Each planet gear of a gearbox turns on a pin held in two steel cheeks. Measured from the front cheek's inner face, that cheek reaches back to z = -6.5 with a 9 H6 hole; the rear one stands from z = 21.3 to 26.8 with a 10.5 H6 hole, and a flat washer lies against its outer face. Both holes have 0.3 mm countersinks on the side the pin enters from, the rear. Sixteen loose needles, 2.495 mm thick and 19.8 mm long, roll directly on the pin inside a 15.391 mm gear bore, with 0.005 mm of play. Between the 20 mm wide gear and each cheek lies a loose thrust washer, 0.5 mm thick with a 10.46 mm bore; grease holds needles and washers until the pin is in. The gear loads the pin with 1.8 kN, 2.9 kN at the peak, and spins at up to 3,730 rpm in grease. The pin may neither turn nor creep. 6,000 a year.

The needles' play fixes the middle: 15.391 - 2 × 2.495 - 0.005 = 10.396 mm, which is the centre of 10.4 h5. As it is a raceway, the pin is of 100Cr6, turned, hardened through and ground.

Three steps let it go in from one side. The raceway is smaller than the rear hole and passes it unscratched. The front end, 9.03 mm, and the rear end, 10.53 mm, then grip together with 0.03 mm of interference each. A short cone between raceway and rear end leads the larger step in. A square front edge on the raceway would catch on the thrust washers and the needles, which leave it only 0.06 and 0.005 mm of play: a washer more than 0.03 mm off centre would stop it. That edge therefore has a 0.2 mm chamfer, which takes in a washer up to 0.23 mm off centre, ends short of the needles and leaves the shoulder 0.2 mm of flat outside the front hole's countersink. The shoulder at z = 0 stops on the front cheek, and the rear end stays 0.1 mm below the cheek's face, so the washer lies flat and keeps the pin from backing out.

Strength is no issue: with the load spread between the cheeks, 2,900 × 21.3/8 = 7.7 N m bends the 10.4 mm section with 70 MPa.

CAD program (CadQuery, mm):

```python
"""Planet pin. The journal, from z = 0, is the needles' raceway."""

import cadquery as cq

EDGE = 0.3  # broken edges
LEAD = 0.5  # lead-in of seats and bores
PLANET_W = 20
PIN_D = 10.4  # the raceway passes untouched through the rear cheek's hole
RACEWAY_LEAD = 0.2  # leads the raceway into washers and needles, and leaves the shoulder a flat
PIN_FRONT_D, PIN_REAR_D, PIN_PRESS, PIN_SUNK = 9, 10.5, 0.03, 0.1
THRUST_T = 0.5
END_PLAY = 0.3
WINDOW_L = PLANET_W + 2 * THRUST_T + END_PLAY
FRONT_CHEEK = 6.5
REAR_CHEEK = 5.5

FRONT_END_D = PIN_FRONT_D + PIN_PRESS
REAR_END_D = PIN_REAR_D + PIN_PRESS
PIN_END = WINDOW_L + REAR_CHEEK - PIN_SUNK

pin = (
    cq.Workplane("XZ")
    .moveTo(0, -FRONT_CHEEK)
    .lineTo(FRONT_END_D / 2 - LEAD, -FRONT_CHEEK)
    .lineTo(FRONT_END_D / 2, -FRONT_CHEEK + LEAD)
    .lineTo(FRONT_END_D / 2, -EDGE)
    .tangentArcPoint((FRONT_END_D / 2 + EDGE, 0), relative=False)
    .lineTo(PIN_D / 2 - RACEWAY_LEAD, 0)
    .lineTo(PIN_D / 2, RACEWAY_LEAD)
    .lineTo(PIN_D / 2, WINDOW_L)
    .lineTo(REAR_END_D / 2, WINDOW_L + EDGE)
    .lineTo(REAR_END_D / 2, PIN_END - EDGE)
    .lineTo(REAR_END_D / 2 - EDGE, PIN_END)
    .lineTo(0, PIN_END)
    .close()
    .revolve(360, (0, 0, 0), (0, 1, 0))
)

result = pin
```
